Water enters our booster pump through this piece, which joins the installer's pipe to the casing. Take the face at the pipe's end as the datum. The pipe has a G1 male thread; give it an Rp 1 socket to ISO 7-1 with 19 mm of full thread. The casing's flat front lies 36 mm behind the datum. It is 304 sheet, 2 mm thick, with a 32 mm hole on the same axis, and the joint there is permanent and must not leak. Later a clamping flange is slipped over the port from the front, through a 43 mm opening. The pump moves 3.3 m³/h of cold drinking water. The casing is rated for 16 bar and proof tested at 24 bar. We'll build 20,000 a year.

Drinking water and a permanent joint to 304 sheet both call for the same steel, so the port is turned from 304 tube and laser welded on.

The thread is 33.25 mm across and 19 mm deep, with 4 mm of run-out behind it for the tool. An outside diameter of 40 mm passes the flange's opening with 1.5 mm all round and leaves a 3.4 mm wall at the thread. At proof that wall sees 2.4 x 16.6/3.4 = 12 MPa.

Behind the run-out a short cone leads into a 26 mm bore, where the water runs at 917 cm³/s / 5.31 cm² = 1.7 m/s. The rear end steps down to a 31.8 mm spigot, 2 mm long. It fills the hole through the sheet and centres the port, while the 4.1 mm shoulder beside it sets the port square on the casing.

CAD program (CadQuery, mm):

```python
"""Inlet port."""

import cadquery as cq

PORT_D, PORT_BORE, PORT_SPIGOT = 40, 26, 32
PIPE_D = 33.25
PIPE_CORE = 30.5
PIPE_DEPTH = 19
PIPE_RUNOUT = 4
SLEEVE_X = 36
SLEEVE_T = 2

PORT_MOUTH = [
    (PIPE_D / 2 + 1, 0),
    (PIPE_D / 2, 1),
    (PIPE_D / 2, PIPE_DEPTH),
    (PIPE_CORE / 2, PIPE_DEPTH),
    (PIPE_CORE / 2, PIPE_DEPTH + PIPE_RUNOUT),
    (PORT_BORE / 2, PIPE_DEPTH + PIPE_RUNOUT + 2),
]

result = (
    cq.Workplane("XZ")
    .polyline([
        *PORT_MOUTH,
        (PORT_BORE / 2, SLEEVE_X + SLEEVE_T),
        ((PORT_SPIGOT - 0.2) / 2, SLEEVE_X + SLEEVE_T),
        ((PORT_SPIGOT - 0.2) / 2, SLEEVE_X),
        (PORT_D / 2, SLEEVE_X),
        (PORT_D / 2, 0.5),
        (PORT_D / 2 - 0.5, 0),
    ])
    .close()
    .revolve(360, (0, 0, 0), (0, 1, 0))
)
```
